Inside a DC solenoid, a steel plunger 20.7 mm across and 46 mm long needs a guide that also lines it up with the fixed core; 3,000 solenoids are built a year. Measured forward from the inner face of the yoke's rear leg, the fixed core, 20.95 mm across, fills the first 15.5 mm and has a groove 3 mm wide and 0.5 mm deep centred at 5 mm; the plunger rests between 27.4 and 73.4 mm and moves 10.9 mm toward the core. The guide is pushed in from the front through a 22.2 mm hole in the yoke's other leg, at 56 to 59 mm, carries a ring of 22.1 mm bore at its front end, and takes an estimated 230 N sideways from the plunger's pin at 67.4 mm.

A tube of magnetic steel would lead flux round the air gap between plunger and core, and the pull would drop. The guide is therefore 304 stainless, sawn from drawn tube.

Yoke hole and plunger leave little room. An outside of 22 mm and a bore of 21 mm make the wall 0.5 mm, with 0.15 mm of play round the plunger. A thicker wall would need a larger yoke hole, and so a wider gap for the flux to cross.

Under the pull, the thin wall is strong enough where it stands out of the yoke: 230 N × 8.4 mm = 1.9 N m on a section modulus of 177 mm³ gives 11 MPa.

At 73.5 mm long, the tube reaches from the rear leg to just past the resting plunger's nose, so the plunger is guided over its whole length. Once the fixed core is inside, a bead is rolled 0.5 mm into its groove, 5 mm from the tube's end. The bead points inward, so the outside still passes the yoke's hole.

The model, in build123d:

```python
"""Core tube. z = 0 is its front end and +z runs rearward, to the inner face of the yoke's rear leg at z = 73.5.
Near that end it is rolled into the fixed core's groove.
YOKE_Y, TUBE_Y and CRIMP_Y count rearward from a point ahead of the solenoid; the rear leg's inner face is at 126."""

from build123d import *

PLATE = 3
YOKE_Y = (67, 129)
TUBE_D = 22
TUBE_BORE = 21
TUBE_Y = 52.5
TUBE_L = YOKE_Y[1] - PLATE - TUBE_Y
CRIMP_Y, CRIMP_W, CRIMP_DEPTH = 121, 3, 0.5  # the tube is rolled into a groove of the fixed core


def front(y):
    """Sketch in (x, z); it extrudes toward -y."""
    return Plane.XZ.offset(-y)


def profile(points, radius=0, mode=Mode.ADD):
    """Sketch a polygon with round corners; a point's third number is its own radius."""
    with BuildSketch(mode=Mode.PRIVATE) as sketch:
        Polygon(*(p[:2] for p in points), align=None)
        for point in points:
            if corner := point[2] if len(point) > 2 else radius:
                fillet(sketch.vertices().sort_by_distance((*point[:2], 0))[0], corner)
    add(sketch.sketch, mode=mode)


bead, half = CRIMP_Y - TUBE_Y, CRIMP_W / 2
wall = [(0, 0), (0, bead - half), (CRIMP_DEPTH, bead - half + CRIMP_DEPTH), (CRIMP_DEPTH, bead + half - CRIMP_DEPTH), (0, bead + half), (0, TUBE_L)]
with BuildPart() as tube:
    with BuildSketch(front(0)):
        profile([(TUBE_D / 2 - sunk, z) for sunk, z in wall] + [(TUBE_BORE / 2 - sunk, z) for sunk, z in reversed(wall)])
    revolve(axis=Axis.Z)

result = tube.part
```
